Please design the complete 25 mL sample vessel, including a lid that stays attached and snaps shut under one thumb.

Measured from the rim:
- The floor is at most 90 mm down. Pipettes need 22 mm clear with the lid open.
- The body hangs in rack holes of 30.2 to 31 mm (blocks 29.8 mm); nothing but the resting faces may touch the rack top.
- The lower end sits in a 70 degree conical adapter floor. The adapter supports wall and cone at 17,000 x g.
- Shut, the whole fits in 88.9 mm of height.

Heated shut to 100 °C, the inside reaches 1.3 bar. Opening takes 10 to 30 N, closing at most 40 N. It also sees -86 °C, and 121 °C steam when open. The level must show through, against marks up to 25 mL, with a writing area of 15 x 35 mm. Keep it under 13 g. We need 5,000,000 a year, at a few cents each.

Five million a year at a few cents rules out joining a lid to a body, so I mould both as one piece, lid flat open. Medical polypropylene is clear enough, stands 121 °C and folds as a hinge.

The neck is 29.7 mm across for the 29.8 mm block, and the wall is 1.5 mm to stay under 13 g. The rim is 78.5 mm above the tip; shut, the tube is 82.8 mm high.

A hollow plug seals with a 27.0 mm lip, which snaps past a 26.6 mm bead into a slightly wider seat. At 1.3 bar the lid sees about 73 N. A bead strong enough for that would be too stiff for a thumb, so a hook on two springy legs grips 0.8 mm under a catch, and pushing its bar up frees it.

The hinge is 0.4 mm thick: a short web holds the lid down, and two straps steady it. Blocks under the flange rest on the rack and keep the bar 0.1 mm clear. The hot hold has little margin and needs testing.

The part in FreeCAD (millimetres):

```python
"""Tube. One moulding: body, hinge and lid. It is moulded flat open; flexing the warm hinge leaves the lid standing.

z runs up from the tip, so the rim is at z = 78.5. The lid is drawn shut with the rim at z = 0, then swung into place.
"""

from math import asin, cos, pi, radians, sin, sqrt, tan

import FreeCAD as App
import Part
from FreeCAD import Vector

HEIGHT, WALL, FLOOR = 78.5, 1.5, 1.6
NECK_R, NECK_H, NECK_STEP, STEP_H = 14.85, 7.2, 0.05, 0.8
BARREL_TOP_R, BARREL_R = 14.75, 14.25
CONE_H, CONE_ANGLE, CONE_WALL = 16.2, 35, 1.4
MOUTH_R, LEAD_IN, BEAD_R, BEAD_L, BEAD_FLANK = 14.1, 3.4, 13.3, 1.1, 0.4
SEAT_R, SEAT_END_R, BEAD_TAPER = 13.38, 13.35, 0.02
FLANGE_R, FLANGE_T, FLANGE_LEAN, FLAT_X = 17, 1.8, 0.4, 15.8
CATCH_LAND, RAMP_R = 0.2, 2.5
CATCH_W = 9
TEETH, TOOTH_R, TOOTH_W, TOOTH_H, TOOTH_DRAFT = 20, 16.6, 3.1, 1.6, 5
MARKS_ML = [5 + 2.5 * k for k in range(9)]
MARK_FROM, MARK_ARC = -22, 52
ETCH_LINES, ETCH_PITCH, ETCH_W, ETCH_DEPTH = 4, 0.12, 0.1, 0.03
FIELD_FROM, FIELD_TO, FIELD_ARC, FIELD_T = 22.5, 67, 84, 0.02
FILM_T, STRAP_DEPTH, STRAP_ROOT_R = 0.4, 0.9, 0.5
BLOCK_X, BLOCK_DRAFT = -17.2, 10
BLOCK_L, BLOCK_W, WEB_DEPTH, WEB_ROOT_R, STRAP_W, STRAP_Y = 4, 8, 0.5, 0.2, 2, 5.7
OPENING, MOULDED = 90, 180
LID_H, LID_T, EDGE_R, INSIDE_R, DRAFT = 4.3, 1.5, 0.9, 0.4, 1
SKIRT_T, SKIRT_END, END_LEAN = 1.3, 14.3, 0.15
NOSE_X, NOSE_R, RIB_L, RIB_T = 11, 11.5, 2.8, 0.8
PLUG_R, PLUG_L, PLUG_END_T, PLUG_ROOT_T, PLUG_TAPER = 13.25, 5.9, 0.6, 1.2, 0.1
LIP_R, LIP_H, LIP_LEAD, LIP_LAND = 13.5, 1.2, 0.5, 0.2  # 0.25 tight on the seat's diameter, 0.4 on the bead's
HOOK_X, HOOK_PLAY, LEG_T, LEG_LEAN, LEG_R = 16.2, 0.1, 1.4, 4, 0.6
TAB_T, TAB_H, TAB_WALL_X = 1.4, 4.4, 19
WINDOW_X, WINDOW_W, WINDOW_R, FOOT_R, HOOK_SLOPE = 15.2, 10.5, 1, 0.8, 12
SLOPE = tan(radians(CONE_ANGLE))
TIP_R = BARREL_R - CONE_H * SLOPE
BARREL_TOP = HEIGHT - NECK_H - STEP_H
TAPER = (BARREL_TOP_R - BARREL_R) / (BARREL_TOP - CONE_H)
BORE_R = BARREL_R - WALL
FLOOR_R = TIP_R + FLOOR * SLOPE - CONE_WALL / cos(radians(CONE_ANGLE))
BORE_Z = FLOOR + (BORE_R - FLOOR_R) / SLOPE
CEILING = LID_H - LID_T
HOOK_Z = -FLANGE_T - HOOK_PLAY
TAB_Z = HOOK_Z - TAB_T
WEB_L = pi * WEB_DEPTH  # shut, the web is a half circle
X, Y, Z = Vector(1, 0, 0), Vector(0, 1, 0), Vector(0, 0, 1)


def barrel_r(z):
    return BARREL_R + TAPER * (z - CONE_H)


def level(ml):
    """The height to which so many millilitres fill the tube."""
    cone = pi * (BORE_R**3 - FLOOR_R**3) / (3 * SLOPE)
    r = (BORE_R**3 + 3 * TAPER * (1000 * ml - cone) / pi) ** (1 / 3)
    return BORE_Z + (r - BORE_R) / TAPER


def leg_x(z):
    """The inner face of the tab's legs."""
    return HOOK_X - (z - HOOK_Z) * tan(radians(LEG_LEAN))


def outline(points, z=0):
    """A closed wire at the height z. A third number in a point is the radius of its corner."""
    corners = []
    for i, (x, y, *radius) in enumerate(points):
        corner = Vector(x, y, z)
        if not any(radius):
            corners.append([corner])
            continue
        r = radius[0]
        back = (Vector(*points[i - 1][:2], z) - corner).normalize()
        ahead = (Vector(*points[(i + 1) % len(points)][:2], z) - corner).normalize()
        half = back.getAngle(ahead) / 2
        middle = (back + ahead).normalize() * (r / sin(half) - r)
        corners.append([corner + back * (r / tan(half)), corner + middle, corner + ahead * (r / tan(half))])
    edges = []
    for i, corner in enumerate(corners):
        if len(corner) == 3:
            edges.append(Part.Arc(*corner).toShape())
        edges.append(Part.LineSegment(corner[-1], corners[(i + 1) % len(corners)][0]).toShape())
    return Part.Wire(edges)


def profile(points):
    """A face in the XZ plane."""
    return Part.Face(outline(points)).rotated(Vector(), X, 90)


def radial(face, angle):
    """Turns a profile about the tube's axis; the angle counts from the front, -y."""
    return face.rotated(Vector(), Z, angle - 90)


def slab(low, high):
    """All the space between two planes across x."""
    return Part.makeBox(high - low, 4 * FLANGE_R, 4 * HEIGHT, Vector(low, -2 * FLANGE_R, -2 * HEIGHT))


def drafted_block(x, length, width, z, height, draft, radius=0):
    """A block from x on, centred across y, that narrows from z on; a negative height goes down."""
    wires = []
    for inset, at in ((0, z), (abs(height) * tan(radians(draft)), z + height)):
        x1, x2, y = x + inset, x + length - inset, width / 2 - inset
        r = radius - inset if radius else 0
        wires.append(outline([(x1, -y, r), (x2, -y, r), (x2, y, r), (x1, y, r)], at))
    return Part.makeLoft(wires, True, True)


def body():
    under, crest = HEIGHT - FLANGE_T, HEIGHT - LEAD_IN - BEAD_L
    wall = profile([
        (0, 0), (TIP_R, 0, 1), (BARREL_R, CONE_H, 2), (BARREL_TOP_R, BARREL_TOP),
        (BARREL_TOP_R + NECK_STEP, HEIGHT - NECK_H), (NECK_R, under, 0.4), (FLANGE_R, under),
        (FLANGE_R - FLANGE_LEAN, HEIGHT, 0.4), (MOUTH_R, HEIGHT, 0.4), (BEAD_R + BEAD_TAPER, HEIGHT - LEAD_IN),
        (BEAD_R, crest), (SEAT_R, crest - BEAD_FLANK), (SEAT_END_R, HEIGHT - NECK_H),
        (BARREL_TOP_R - WALL, BARREL_TOP), (BORE_R, BORE_Z, 2), (FLOOR_R, FLOOR, 1), (0, FLOOR)])
    part = wall.revolve(Vector(), Z, 360)

    # Teeth
    tooth = drafted_block(MOUTH_R, TOOTH_R - MOUTH_R, TOOTH_W, under, -TOOTH_H, TOOTH_DRAFT)
    tooth = tooth.makeFillet(0.3, [e for e in tooth.Edges if e.CenterOfMass.z < under - TOOTH_H + 0.01])
    part = part.multiFuse([tooth.rotated(Vector(), Z, 360 / TEETH * k) for k in range(TEETH)])

    # Flats for the tab's legs and for the straps, then the catch and the hinge block on them
    part = part.common(slab(-FLAT_X, FLAT_X))
    top, land = Vector(FLAT_X, 0, HEIGHT), Vector(FLANGE_R, 0, under + CATCH_LAND)
    chord = land - top
    bulge = RAMP_R - sqrt(RAMP_R**2 - (chord.Length / 2) ** 2)
    middle = (top + land) * 0.5 + Vector(-chord.z, 0, chord.x).normalize() * bulge
    ramp = Part.Arc(top, middle, land).toShape()
    rest = Part.makePolygon([land, Vector(FLANGE_R, 0, under), Vector(FLAT_X, 0, under), top])
    catch = Part.Face(Part.Wire([ramp] + rest.Edges))
    catch = catch.translated(Vector(0, -CATCH_W / 2, 0)).extrude(Vector(0, CATCH_W, 0))
    block = hinge_block(FLANGE_T + TOOTH_H, INSIDE_R).mirror(Vector(0, 0, HEIGHT / 2), Z)
    part = part.multiFuse([catch, block]).removeSplitter()

    # Graduation: frosted bands of fine lines, long at each 5 mL and short between
    bands = []
    for arc, marks in ((MARK_ARC, MARKS_ML[::2]), (MARK_ARC / 2, MARKS_ML[1::2])):
        for z in map(level, marks):
            r, half = barrel_r(z), ETCH_PITCH * (ETCH_LINES - 1) / 2
            comb = [(r + ETCH_DEPTH, z - half - ETCH_W)]
            for k in range(ETCH_LINES):
                line = z - half + k * ETCH_PITCH
                comb.append((r - ETCH_DEPTH, line))
                if k < ETCH_LINES - 1:
                    comb.append((r + ETCH_DEPTH * (ETCH_PITCH / ETCH_W - 1), line + ETCH_PITCH / 2))
            comb.append((r + ETCH_DEPTH, z + half + ETCH_W))
            bands.append(radial(profile(comb), MARK_FROM).revolve(Vector(), Z, arc))
    part = part.cut(bands)

    # Writing field on the far side
    low, high = barrel_r(FIELD_FROM), barrel_r(FIELD_TO)
    field = profile([(low - FIELD_T, FIELD_FROM), (low + FIELD_T, FIELD_FROM),
                     (high + FIELD_T, FIELD_TO), (high - FIELD_T, FIELD_TO)])
    return part.fuse(radial(field, 180 - FIELD_ARC / 2).revolve(Vector(), Z, FIELD_ARC))


def hinge_block(height, radius):
    """The blocks of flange and lid carry the web, and land on each other."""
    foot = Part.makeBox(BLOCK_L, BLOCK_W, 2 * WEB_DEPTH, Vector(BLOCK_X, -BLOCK_W / 2, 0))
    head = drafted_block(BLOCK_X, BLOCK_L, BLOCK_W, 2 * WEB_DEPTH, height - 2 * WEB_DEPTH, BLOCK_DRAFT)
    rim = sorted([e for e in head.Edges if e.CenterOfMass.z > height - 0.01], key=lambda e: e.CenterOfMass.x)
    head = head.makeFillet(radius, rim[:3])
    return foot.fuse(head).cut(Part.makeCylinder(FLAT_X - SKIRT_T, 3 * height, Vector(0, 0, -height)))


def lid_plan(inset, z):
    """The pear-shaped outline: the flange's circle and the nose's, joined by tangents."""
    lean = asin((FLANGE_R - NOSE_R) / NOSE_X)
    big, small = FLANGE_R - inset, NOSE_R - inset
    ax, ay, bx, by = big * sin(lean), big * cos(lean), NOSE_X + small * sin(lean), small * cos(lean)
    return Part.Wire([
        Part.Arc(Vector(ax, ay, z), Vector(-big, 0, z), Vector(ax, -ay, z)).toShape(),
        Part.LineSegment(Vector(ax, -ay, z), Vector(bx, -by, z)).toShape(),
        Part.Arc(Vector(bx, -by, z), Vector(NOSE_X + small, 0, z), Vector(bx, by, z)).toShape(),
        Part.LineSegment(Vector(bx, by, z), Vector(ax, ay, z)).toShape()])


def lid_form(inset, z, height, draft):
    """The outline raised from z, with draft."""
    end = inset + height * tan(radians(draft))
    return Part.makeLoft([lid_plan(inset, z), lid_plan(end, z + height)], True, True)


def lid_side():
    """The lid seen along its hinge: edge wall, plate, legs and thumb bar."""
    front = NOSE_X + NOSE_R + 1
    slot, root, knee = (SKIRT_END + END_LEAN, CEILING), (leg_x(CEILING), CEILING), (leg_x(LID_H) + LEG_T, LID_H)
    hook, heel = (leg_x(TAB_Z), TAB_Z), (HOOK_X + LEG_T, HOOK_Z)
    back, bar_top = (END_LEAN - FLAT_X, LID_H), (TAB_WALL_X + END_LEAN, TAB_Z + TAB_H)
    return profile([
        (-FLAT_X, FLANGE_T), (-FLAT_X, 0), (SKIRT_END, 0), (*slot, LEG_R), (*root, LEG_R), (*hook, EDGE_R),
        (front, TAB_Z), (front, TAB_Z + TAB_H), (*bar_top, LEG_R), (TAB_WALL_X, HOOK_Z), (*heel, LEG_R),
        (*knee, LEG_R), (*back, LEG_R)])


def lid():
    part = lid_form(0, TAB_Z, LID_H - TAB_Z, DRAFT)
    part = part.makeFillet(EDGE_R, [e for e in part.Edges if e.BoundBox.ZLength < 0.1])
    side = lid_side().translated(Vector(0, -2 * FLANGE_R, 0)).extrude(Vector(0, 4 * FLANGE_R, 0))
    part = part.common(side).fuse(hinge_block(LID_H, EDGE_R)).removeSplitter()

    # Hollow inside the edge wall
    hollow = lid_form(SKIRT_T, 0, CEILING, DRAFT)
    hollow = hollow.makeFillet(INSIDE_R, [e for e in hollow.Edges if e.CenterOfMass.z > CEILING - 0.01])
    part = part.cut(hollow.common(slab(SKIRT_T - FLAT_X, WINDOW_X)))

    # Hollow of the thumb bar
    hollow = lid_form(TAB_T, HOOK_Z, LID_H - HOOK_Z, -DRAFT)
    part = part.cut(hollow.common(slab(HOOK_X + LEG_T + LEG_R, 2 * FLANGE_R)))

    # Window between the legs; its floor is the hook's face, sloped by the angle of friction to slide off the catch
    window = drafted_block(WINDOW_X, TAB_WALL_X + WINDOW_R - WINDOW_X, WINDOW_W,
                           TAB_Z, LID_H - TAB_Z, -DRAFT, WINDOW_R)
    size = 4 * FLANGE_R
    slope = App.Placement(Vector(FLANGE_R, 0, HOOK_Z), App.Rotation(Y, -HOOK_SLOPE))
    above = Part.makeBox(size, size, size, Vector(-size / 2, -size / 2, 0)).transformed(slope.toMatrix())
    window = window.common(above)
    floor = min(window.Faces, key=lambda f: f.CenterOfMass.z)
    part = part.cut(window.makeFillet(FOOT_R, floor.Edges))

    # Plug and sealing lip
    root_r = PLUG_R + PLUG_TAPER
    plug = profile([
        (root_r - PLUG_ROOT_T, CEILING), (PLUG_R - PLUG_END_T, -PLUG_L), (PLUG_R, -PLUG_L),
        (LIP_R, LIP_LEAD - PLUG_L), (LIP_R, LIP_LEAD + LIP_LAND - PLUG_L),
        (PLUG_R, LIP_H - PLUG_L), (root_r, CEILING)])
    part = part.fuse(plug.revolve(Vector(), Z, 360)).removeSplitter()
    part = part.makeFillet(INSIDE_R, [e for e in part.Edges if e.isClosed() and e.CenterOfMass.z > 0])

    # Ribs tie the hinge block to the plug
    rib = drafted_block(SKIRT_T / 2 - FLAT_X, RIB_L, RIB_T, CEILING, -CEILING, DRAFT)
    ribs = [rib.translated(Vector(0, y, 0)) for y in (-BLOCK_W / 2, BLOCK_W / 2)]
    return part.multiFuse(ribs).removeSplitter()


def hinge_x(opening):
    """The web rolls as it bends, so the lid lies a little further out in the mould than its swing would bring it."""
    return BLOCK_X - (WEB_L / 2 if opening == MOULDED else WEB_DEPTH)


def lid_place(opening):
    swing = App.Placement(Vector(hinge_x(opening), 0, HEIGHT), App.Rotation(Y, -opening))
    return swing * App.Placement(Vector(-hinge_x(opening), 0, 0), App.Rotation())


def film(opening, x, depth, radius, width):
    """Web or strap: straight in the mould, bent evenly when the lid stands, rounded into a pad at each root."""
    on_lid = lid_place(opening)
    start, end = Vector(x, 0, HEIGHT - depth), on_lid.multVec(Vector(x, 0, depth))
    y, z = width / 2, FILM_T / 2
    section = Part.Face(Part.makePolygon(
        [start + Vector(0, *p) for p in ((-y, -z), (y, -z), (y, z), (-y, z), (-y, -z))]))
    if opening == MOULDED:
        strip = section.extrude(end - start)
    else:
        rise = (x - hinge_x(opening)) * tan(radians(opening / 2))
        strip = section.revolve(Vector(x, 0, HEIGHT + rise), Y, opening)
    pad = Part.makeBox(SKIRT_T, width, 2 * depth, Vector(x, -width / 2, 0))
    pads = [pad.translated(Vector(0, 0, HEIGHT - 2 * depth)), pad.transformed(on_lid.toMatrix())]
    strip = strip.multiFuse(pads).removeSplitter()
    roots = [e for e in strip.Edges if min((e.CenterOfMass - root).Length for root in (start, end)) < FILM_T]
    return strip.makeFillet(radius, roots)


opening = OPENING

web = film(opening, BLOCK_X, WEB_DEPTH, WEB_ROOT_R, BLOCK_W)
strap = film(opening, -FLAT_X, STRAP_DEPTH, STRAP_ROOT_R, STRAP_W)
tube = body().multiFuse([
    lid().transformed(lid_place(opening).toMatrix()),
    web,
    strap.translated(Vector(0, -STRAP_Y, 0)),
    strap.translated(Vector(0, STRAP_Y, 0))])

result = tube.removeSplitter()
Part.show(result)
```
